- Job: one of two cross walls that form the battery bay in a low robot vehicle's welded steel frame, and tie its floor to its side walls.
- Datum: top of the floor plate, on the vehicle's centreline; x across, z up.
- Floor plate at z = 0; inner faces of the side walls at x = ±191.
- Battery: 13 kg, 134 wide and 102 high. It slides in along x between the two cross walls, whose facing sides are 136 apart.
- A 15 mm thick beam runs lengthwise past one end of the wall, between x = -182.5 and -167.5. During assembly its lowest edge passes at z = 51.
- The wall should fit either way round.
- Load: the battery under braking at 1.6 m/s2, about 21 N, and knocks as it is pushed in.
- Indoors, with lint; 400 a year.

The battery's push is tiny, so this wall is sized as a frame member and a guide. I cut it from 4 mm S235, which welds to the floor and both side walls. It needs no bend.

It is 382 wide, to fill the space between the walls, and 102 high, so that it guides the pack over its full height.

The beam needs a way past. Above z = 48 the plate stops at x = 160, which leaves 3 mm under the beam as it is slid in and 7.5 mm beside it. I cut the same notch at both ends, so the welder cannot fit the plate the wrong way round.

Three slots of 84 x 50 take out about 0.35 kg. They leave 26 mm bands above and below and 18 mm between them, and their round ends give the sliding pack no corner to catch.

The part in CadQuery (millimetres):

```python
"""Bulkhead, drawn lying flat: its height runs along y from the floor plate at y = 0, and its thickness along z."""

import cadquery as cq

WIDTH = 480
GROOVE_DEPTH = 45
WALL_X = WIDTH / 2 - GROOVE_DEPTH
WALL_T = 4
WALL_IN = WALL_X - WALL_T
BATTERY_H = 102
LINK_X = -175
EQUALISER_T = 15


def window(x0, x1, y0, y1, r):
    return (
        cq.Workplane("XY")
        .center((x0 + x1) / 2, (y0 + y1) / 2)
        .rect(abs(x1 - x0), abs(y1 - y0))
        .extrude(WALL_T)
        .edges("|Z")
        .fillet(r)
    )


def equaliser_way(plate, z0, z1):
    """Notches both ends of a cross plate, so that it goes in either way round."""
    for s in (-1, 1):
        plate = plate.cut(window(s * (-LINK_X - EQUALISER_T), s * WIDTH, z0, z1, 4))
    return plate


def make_bulkhead():
    plate = (
        cq.Workplane("XY")
        .box(2 * WALL_IN, BATTERY_H, WALL_T, centered=(True, False, False))
        .pushPoints([(x, BATTERY_H / 2) for x in (-102, 0, 102)])
        .slot2D(84, 50)
        .cutBlind(WALL_T)
    )
    return equaliser_way(plate, 48, 2 * BATTERY_H)


result = make_bulkhead()
```
